This is the front half of a robot gripper's body. The back half meets it on the plane y = 0, and two M4 screws at x ±31.5, z 39 go through this half into threads in that one. Heights z count from the mounting face.

- Below: a round base 5 mm thick, but 2.9 mm outside a radius of 34.2, on a camera 75 mm across. Two M4 screws at x ±11, y 27 clamp the gripper down. Two M2.5 screws at x ±19.4, y 25.7 hold the base to this half.
- On the z axis: a motor 40 mm across, its flange's top at z 30 with an M3 screw at y 23, then a 24 mm gearhead to z 38 and a worm.
- Crank pins, 5 mm, at x ±30.6, z 55, ending at y 12. Cranks are 14 wide with hubs of 8 radius, and swing out sideways. Each carries a gear sector 8 wide and 23.5 in radius, which the worm turns. 590 N per pin on this half.
- Finger links turn on 5 mm pins at x ±12.6, z 61.5, outside y 14.3. 265 N each.
- Palm pins, 4 mm, at x ±5, z 78, ending at y 12. 280 N each. They hold the palm, a block 18 thick and 30 wide that carries the worm's upper end and fills the opening at the top.
- A status lamp shows at z 10.2.
- Keep out wires of 1 mm. 3,000 a year.

The half must locate a motor, a worm and six pins, and close round them. So many bosses and pockets at 3,000 a year suit die casting in A380, with the pins' holes reamed afterwards. Everything inside is drafted to pull off the split plane.

The skirt is 37.5 mm in radius outside and 34 inside. The flat upper body is 14 deep with a 3 mm wall, so the links pass outside it. A floor between z 30 and 32.6 parts the gears from the space below and centres the gearhead.

Each crank pin sits in about 4.8 mm of boss: 590 / (5 × 4.8) = 25 MPa, far below the casting's yield. This half's holes for crank and palm pins are 0.02 over size, so it lifts off them; the link pins are pressed in. Pockets 0.3 mm larger than the hubs, with hanging baffles, close the cranks' windows. Columns under the clamping screws carry their force straight to the base.

The model, in CadQuery:

```python
"""Gripper front shell."""

from math import radians, tan
import cadquery as cq

PITCH = {2: 0.4, 2.5: 0.45, 3: 0.5, 4: 0.7, 6: 1, 8: 1.25, 12: 1.5}
CLEAR = {2: 2.2, 2.5: 2.7, 3: 3.4, 4: 4.5, 6: 6.6, 8: 8.5}
PLAY = 0.02  # on the radius of the bore that centres the gearhead
TIGHT = 0.02  # off the diameter of holes that grip a dowel, and on that of holes that slide over one
CAST_PLAY = 0.3  # beside faces that stay as cast
BOND = 0.05  # glue line
STOCK = 0.6  # on the machined faces of die castings
REAM_STOCK, REAM_RUNOUT = 0.25, 0.6
STACK_R = 37.5
STACK_BOLT = (11, 27)  # x and y of the four screws through gripper and camera
BASE_T, SKIRT_R, SHOULDER_Z, CEILING_Z = 3, 34, 35, 30
BODY_T, CHAMBER_T = 14, 11  # half the flat body's thickness, outside and inside
BODY = [(33, 28), (37, 38), (42, 52), (41, 59), (21, 87)]  # half its outline: x, z
CHAMBER_Z = 32.6  # its floor
CHAMBER = [(25, CHAMBER_Z), (25.5, 40.5), (29, 46.7), (37, 46.7), (38.5, 58), (19.5, 84)]
SHELL_SCREW = (31.5, 39)
BLEND_X, BLEND_R, BODY_ROUND = 26, 7, 3.5
LINK_SPOT = (15, 0.4)  # spot faces under the inner links' eyes
CRANK_PIVOT = (30.6, 55)
LINK_PIVOT = (12.6, 61.5)
PIVOT_D = 5
TONGUE_W = 14
SIDE_PLAY = 0.2
WHEEL_W = 8
GEARHEAD_R = 12
GEARHEAD_TOP = 38
GEARHEAD_ROOM = GEARHEAD_TOP + 0.5
CRANK_HUB_R, BAFFLE_X = 8, (28.8, 30.8)  # the round hubs of crank and sector fill each window between its sill and a baffle, to 0.3
PALM_T = 9
PALM_PIN = (5, 78)
MOTOR_EAR = 23
LAMP_Z = 10.2  # height of the status lamp
UP, DOWN = (0, 0, 1), (0, 0, -1)
OUT, INWARD = (0, 1, 0), (0, -1, 0)

BOLT_HEAD_Z, SHELL_HEAD_Y, PIN_END_Y = 32, 9.5, 12.2
COLUMN_W, COLUMN_Z, RECESS_R = 7.2, BASE_T + 2, SKIRT_R + CAST_PLAY
BASE_SCREW = (19.4, 25.7)
BASE_LUG = (5, 11)
MOTOR_SEAT_W = 12
STUB_FLOOR = 6.5  # the stop of the inner links' pivots in the shells


def lean(length, angle):
    return length * tan(radians(angle))


def shell_plane(y=0):
    """For sketches in x and z that grow toward +y"""
    return cq.Plane(origin=(0, y, 0), xDir=(-1, 0, 0), normal=(0, 1, 0))


def both_sides(half):
    return half + [(-x, z) for x, z in half[::-1]]


def rectangle(x, low, width, height):
    """Corners of a rectangle that stands on the middle of its lower side."""
    return [(x - width / 2, low), (x + width / 2, low), (x + width / 2, low + height), (x - width / 2, low + height)]


def outline(corners, r=0, above=0):
    """A closed wire through the corners; those above a height are rounded."""
    face = cq.Face.makeFromWires(cq.Wire.makePolygon([cq.Vector(*corner) for corner in corners], close=True))
    if r:
        face = face.fillet2D(r, [v for v in face.Vertices() if v.Y > above])
    return face.outerWire()


def drafted(plane, wire, depth, taper):
    """A prism on a plane, with sharp corners kept sharp along the draft."""
    end = wire.offset2D(-lean(depth, taper), "intersection")[0].moved(cq.Location((0, 0, depth)))
    return cq.Workplane(obj=cq.Solid.makeLoft([wire, end]).moved(cq.Location(plane)))


def ream_core(d):
    """The stock drill that goes before a reamer."""
    return round(round(d, 1) - REAM_STOCK, 2)


def drilled(at, way, d, depth):
    """A hole on either side of the shell."""
    x, y, z = at
    return [cq.Solid.makeCylinder(d / 2, depth, cq.Vector(side * x, y, z), cq.Vector(*way)) for side in (1, -1)]


def reamed(at, way, d, depth):
    return drilled(at, way, d, depth) + drilled(at, way, ream_core(d), depth + REAM_RUNOUT)


def tapped(at, way, d, depth):
    return drilled(at, way, d, depth) + drilled(at, way, d - PITCH[d], depth + 3 * PITCH[d])


def shell_blend():
    """The cove between the flat body and the top of the skirt."""
    block = outline(rectangle(0, SHOULDER_Z - 1, 2 * BLEND_X, BLEND_R + 1))
    cove = (
        cq.Workplane("YZ", origin=(0, BODY_T + BLEND_R - 0.1, SHOULDER_Z + BLEND_R - 0.8))
        .circle(BLEND_R)
        .extrude(STACK_R, both=True)
    )
    return drafted(shell_plane(BODY_T - 1), block, BLEND_R + 1, 3).cut(cove)


def shell_skin():
    section = (
        cq.Sketch()
        .polygon([(0, BASE_T), (STACK_R, BASE_T), (STACK_R, SHOULDER_Z - 1), (0, SHOULDER_Z + 1), (0, BASE_T)])
        .vertices(">(1,1,0)")
        .fillet(4.5)
    )
    skirt = cq.Workplane("XZ").placeSketch(section).revolve(180, (0, 0, 0), (0, 1, 0))
    body = (
        drafted(shell_plane(), outline(both_sides(BODY), 8, above=SHOULDER_Z), BODY_T, 2)
        .faces(">Y")
        .edges("not <Z")
        .fillet(BODY_ROUND)
    )
    return skirt.union(body).union(shell_blend())


def shell_room():
    inside = shell_plane(-1)
    roof = (
        cq.Workplane("YZ")
        .polyline([
            (-1, 0),
            (STACK_R, 0),
            (STACK_R, CEILING_Z - 0.3 - lean(STACK_R, 2)),
            (-1, CEILING_Z - 0.3 + lean(1, 2)),
        ])
        .close()
        .extrude(STACK_R, both=True)
    )
    room = cq.Workplane("XY").circle(SKIRT_R).extrude(CEILING_Z + 2).intersect(roof)
    room = room.union(drafted(inside, outline(both_sides(CHAMBER), 2), CHAMBER_T + 1, 3))
    for x in (41, -41):  # windows of the cranks
        room = room.union(drafted(inside, outline(rectangle(x, 46.5, 22, 24), 2), TONGUE_W / 2 + 1.6, 3))
    # seat of the palm
    room = room.union(drafted(inside, outline(rectangle(0, 81, 31.4, 14)), PALM_T + 1.6, 3))
    # way of the gearhead
    room = room.union(
        cq.Workplane("XY", origin=(0, 0, CEILING_Z - 2)).circle(CHAMBER_T - 0.5).extrude(CHAMBER_Z - CEILING_Z + 3)
    )
    # baffles hang from the roof of the gear chamber down to the cranks' hubs, as cast
    near, far = BAFFLE_X
    for side in (1, -1):
        baffle = outline(rectangle(side * (near + far) / 2, CRANK_PIVOT[1] + CRANK_HUB_R - 0.2, far - near, 10))
        room = room.cut(drafted(shell_plane(), baffle, CHAMBER_T + 0.5, -2))
    for (x, z), r, face in (
        (CRANK_PIVOT, CRANK_HUB_R + 1, TONGUE_W / 2 + 0.5),
        (CRANK_PIVOT, CRANK_HUB_R - 1, TONGUE_W / 2 - 0.2),
        (LINK_PIVOT, 4.5, WHEEL_W / 2 + 1),
        (PALM_PIN, 4, PALM_T + CAST_PLAY),
    ):
        for side in (1, -1):
            room = room.cut(cq.Solid.makeCone(r, r + lean(8, 3), 8, cq.Vector(side * x, face, z), cq.Vector(*OUT)))
    return room


def shell_columns():
    """They stand between the base and the heads of the long screws; a lug beside each takes a screw or the dowel of the base"""
    root = SKIRT_R - 0.5
    plane = cq.Plane(origin=(0, root, 0), xDir=(1, 0, 0), normal=(0, -1, 0))
    columns = cq.Workplane("XY")
    for x, width, height in ((STACK_BOLT[0], COLUMN_W, CEILING_Z - BASE_T), (BASE_SCREW[0], *BASE_LUG)):
        for side in (1, -1):
            foot = outline(rectangle(side * x, BASE_T + STOCK, width, height))
            columns = columns.add(drafted(plane, foot, root - STACK_BOLT[1] + COLUMN_W / 2, 1.5))
    columns = columns.combine()
    return columns.intersect(cq.Workplane("XY").circle(STACK_R - 1).extrude(SHOULDER_Z))


def shell_holes():
    fit = TIGHT  # the dowels stay in the back shell, and the front one lifts off them
    x, z = SHELL_SCREW
    link = (LINK_PIVOT[0], BODY_T, LINK_PIVOT[1])
    return [
        *reamed((CRANK_PIVOT[0], 7, CRANK_PIVOT[1]), OUT, PIVOT_D + fit, PIN_END_Y - 7),
        *reamed((PALM_PIN[0], 9, PALM_PIN[1]), OUT, 4 + fit, PIN_END_Y - 9),
        *reamed(link, INWARD, PIVOT_D - TIGHT, BODY_T - STUB_FLOOR),
        *drilled(link, INWARD, *LINK_SPOT),
        *drilled((*STACK_BOLT, COLUMN_Z), UP, CLEAR[4], SHOULDER_Z - COLUMN_Z),
        *drilled((*STACK_BOLT, SHOULDER_Z), DOWN, 8, SHOULDER_Z - BOLT_HEAD_Z),
        *drilled((x, 0, z), OUT, CLEAR[4], BODY_T),
        *tapped((*BASE_SCREW, COLUMN_Z), UP, 2.5, 6.5),
        *drilled((x, BODY_T, z), INWARD, 7.5, BODY_T - SHELL_HEAD_Y),
    ]


shell = shell_skin().cut(shell_room()).union(shell_columns())
shell = shell.cut(cq.Workplane("XY").circle(RECESS_R).extrude(COLUMN_Z))

# seat of the motor's flange
shell = shell.cut(
    cq.Workplane("XY", origin=(0, 0, CEILING_Z))
    .center(0, (MOTOR_EAR - 5) / 2)
    .slot2D(MOTOR_EAR + 5 + MOTOR_SEAT_W, MOTOR_SEAT_W, 90)
    .extrude(-3)
)
shell = shell.cut(
    cq.Workplane("XY", origin=(0, 0, CEILING_Z - 2))
    .circle(GEARHEAD_R + PLAY)
    .extrude(GEARHEAD_ROOM - CEILING_Z + 2)
)

# seats of the cranks' hubs
shell = shell.cut(
    cq.Workplane(shell_plane())
    .pushPoints([(side * CRANK_PIVOT[0], CRANK_PIVOT[1]) for side in (1, -1)])
    .circle(CRANK_HUB_R + CAST_PLAY)
    .extrude(TONGUE_W / 2 + SIDE_PLAY)
)

for hole in shell_holes():
    shell = shell.cut(hole)
shell = shell.cut(cq.Workplane("XY", origin=(0, MOTOR_EAR, CEILING_Z)).circle(3 / 2).extrude(6))
shell = shell.cut(cq.Workplane("XZ", origin=(0, STACK_R, LAMP_Z)).circle(3 / 2 + BOND).extrude(4))

result = shell
```
